The turning face of a hollow rotary table. Heights count from the top of the spindle's head, angles from one of its threads.
- Spindle head: 114 mm across, 10 mm thick, O-ring in its rim, 42 mm bore; eight M6 threads on 90 mm; two 6 mm dowels on 70 mm at 22.5° and 202.5°, standing 9 mm proud.
- Lip seal for a 130 mm shaft, from -9.5 to +3.5 mm; bearing face at -10 mm.
- Fixtures: face at +15.5 mm, eight M8 on 104 mm, midway between the M6.
- Cable guide, below that face: flange 60 x 6 mm, four M4 on 52 mm.
- Home flag at 90°: base 18 x 8 mm lying at +7.5 mm, two M3, 10 mm apart, 60 mm from the axis.
- Loads: 13.5 kN down or sideways, 1,420 N m tilt, 430 N m torque; 200 rpm.
- Dirt and splashes; 500 a year.

The seal's lip runs on this piece in dirt, so it needs a hard track. I turn it from 42CrMo4, harden the track, and grind track, socket and seat in one holding so that they run true.

The rim reaches down round the spindle's head as an 8 mm thick skirt. It gives the seal's lips their track and closes over the head's O-ring, whose lead-in is cut at the skirt's mouth.

Counterbores, 14 mm wide and 11 deep, sink the M6 heads and leave 4.5 mm under them. Eight screws at about 14 kN hold 8 x 14 x 0.12 x 45 = 605 N m by friction, against 430. Tilt pulls up to 7.9 kN on one of them.

The M8 threads are 11.5 mm deep and stay blind. A recess 62 mm wide and 7 deep hides the cable guide. Its M4 threads go right through, so longer screws push the flange off the head. A notch in the rim takes the flag.

CAD program (CadQuery, mm):

```python
"""Table flange. The origin lies at the skirt's mouth, 9.5 mm below the top of the spindle's head.

Heights named _Z count from the foot of the rotary table; the top of the head is at 122.5 there.
"""

from math import dist
import cadquery as cq

PITCH = {3: 0.5, 4: 0.7, 5: 0.8, 6: 1.0, 8: 1.25, 10: 1.5}
CLEARANCE = {3: 3.4, 4: 4.5, 5: 5.5, 6: 6.6, 8: 9, 10: 11}
EDGE = 0.5
CORD_LEAD_IN = (1.5, 2.6)  # where a 2 mm O-ring enters
MAIN_BEARING_WIDTH = 22
INNER_RACE = 114
TOP_SEAL_BORE, TOP_SEAL_WIDTH = 130, 13
TOP_Z = 126
LEDGE_Z = 89.5
WHEEL_SHIM = 1
MAIN_BEARING_Z = LEDGE_Z + WHEEL_SHIM
MAIN_BEARING_TOP_Z = MAIN_BEARING_Z + MAIN_BEARING_WIDTH
TOP_SEAL_Z = TOP_Z - TOP_SEAL_WIDTH
TABLE, TABLE_Z, BORE = TOP_SEAL_BORE, 138, 42
RECESS, RECESS_DEPTH = 62, 7
RECESS_CIRCLE, RECESS_HOLES, RECESS_SCREW = 52, 4, 4
FIXTURE_CIRCLE = 104
FIXTURE_TAP, FIXTURE_THREAD, FIXTURE_DRILLED = 8, 11.5, 13.5  # depths of the thread and of the core hole
FLANGE_CIRCLE, FLANGE_SCREWS, FLANGE_SCREW, FLANGE_SINK, FLANGE_SINK_DEPTH = 90, 8, 6, 14, 11
SKIRT_Z, SKIRT_LEAD_IN = TOP_SEAL_Z, (2, 3.5)  # the skirt reaches down round the spindle's head, and is the seal's track
STAGGER = 180 / FLANGE_SCREWS
NOTCH_WIDTH, NOTCH_Y, NOTCH_Z, NOTCH_CORNER = 20, 55, 130, 3
FLAG_PITCH, FLAG_SCREW_Y = 10, 60
FLAG_TAP, FLAG_THREAD, FLAG_DRILLED = 3, 6, 7.5
HEAD = INNER_RACE
HEAD_THICK = 10
SPINDLE_FACE_Z = MAIN_BEARING_TOP_Z + HEAD_THICK
DOWEL, DOWEL_LENGTH, DOWEL_DEPTH = 6, 20, 11  # how deep each is pressed into the spindle
FLANGE_DOWEL_CIRCLE = 70  # the flange's dowels stand midway between its counterbores


def section(corners, origin=0):
    """Half section of a round piece as (diameter, height) points. A corner's third value is its chamfer, even or (across, along)."""
    points = []
    for k, (d, z, *chamfer_size) in enumerate(corners):
        if not chamfer_size:
            points.append((d, z - origin))
            continue
        across, along = chamfer_size[0] if isinstance(chamfer_size[0], tuple) else chamfer_size * 2
        for other in (corners[k - 1], corners[(k + 1) % len(corners)]):
            share = (across if other[1] == z else along) / dist((d / 2, z), (other[0] / 2, other[1]))
            points.append((d + (other[0] - d) * share, z + (other[1] - z) * share - origin))
    return points


def core(size):
    return round(size - PITCH[size] + 0.01, 1)


def top(z):
    return cq.Workplane("XY", origin=(0, 0, z))


def underside(z):
    return cq.Workplane(cq.Plane(origin=(0, 0, z), xDir=(1, 0, 0), normal=(0, 0, -1)))


FLAG_HOLES = [(-FLAG_PITCH / 2, FLAG_SCREW_Y), (FLAG_PITCH / 2, FLAG_SCREW_Y)]


def flange_section():
    floor = TABLE_Z - RECESS_DEPTH
    return section([
        (HEAD, SKIRT_Z, CORD_LEAD_IN), (TABLE, SKIRT_Z, SKIRT_LEAD_IN), (TABLE, TABLE_Z, EDGE), (RECESS, TABLE_Z, EDGE), (RECESS, floor),
        (BORE, floor, EDGE), (BORE, SPINDLE_FACE_Z, 0.3), (HEAD, SPINDLE_FACE_Z)], SKIRT_Z)


def make_table_flange():
    """It lies on the whole of the spindle's head, ground face on ground face."""
    height, seat, notch_floor = (z - SKIRT_Z for z in (TABLE_Z, SPINDLE_FACE_Z, NOTCH_Z))
    notch = (
        top(notch_floor)
        .center(0, NOTCH_Y + NOTCH_WIDTH / 2)
        .rect(NOTCH_WIDTH, NOTCH_WIDTH)
        .extrude(height)
        .edges("|Z")
        .fillet(NOTCH_CORNER)
    )
    flange = (
        cq.Workplane("XZ")
        .polyline([(d / 2, z) for d, z in flange_section()])
        .close()
        .revolve(360, (0, 0, 0), (0, 1, 0))
        .cut(notch)
    )
    flange = (
        flange.copyWorkplane(top(height))
        .polarArray(FLANGE_CIRCLE / 2, 0, 360, FLANGE_SCREWS)
        .hole(CLEARANCE[FLANGE_SCREW], height)
        .polarArray(FLANGE_CIRCLE / 2, 0, 360, FLANGE_SCREWS)
        .cskHole(FLANGE_SINK, FLANGE_SINK + 2 * 0.4, 90, FLANGE_SINK_DEPTH)
        .polarArray(FIXTURE_CIRCLE / 2, STAGGER, 360, FLANGE_SCREWS)
        .cskHole(FIXTURE_TAP, FIXTURE_TAP + 2 * 0.4, 90, FIXTURE_THREAD)
        .polarArray(FIXTURE_CIRCLE / 2, STAGGER, 360, FLANGE_SCREWS)
        .hole(core(FIXTURE_TAP), FIXTURE_DRILLED)
    )
    flange = (
        flange.copyWorkplane(top(height - RECESS_DEPTH))
        .polarArray(RECESS_CIRCLE / 2, 0, 360, RECESS_HOLES)
        .cskHole(RECESS_SCREW, RECESS_SCREW + 2 * 0.3, 90, height)
    )
    flange = (
        flange.copyWorkplane(top(notch_floor))
        .pushPoints(FLAG_HOLES)
        .hole(FLAG_TAP, FLAG_THREAD)
        .pushPoints(FLAG_HOLES)
        .hole(core(FLAG_TAP), FLAG_DRILLED)
    )
    # Reamed, with the drilled hole running on.
    reamed, depth = DOWEL + 0.02, DOWEL_LENGTH - DOWEL_DEPTH + 1
    return (
        flange.copyWorkplane(underside(seat))
        .polarArray(FLANGE_DOWEL_CIRCLE / 2, -STAGGER, 360, 2)
        .cskHole(reamed, reamed + 2 * 0.3, 90, depth)
        .polarArray(FLANGE_DOWEL_CIRCLE / 2, -STAGGER, 360, 2)
        .hole(DOWEL - 0.1, depth + 1)
    )


result = make_table_flange()
```
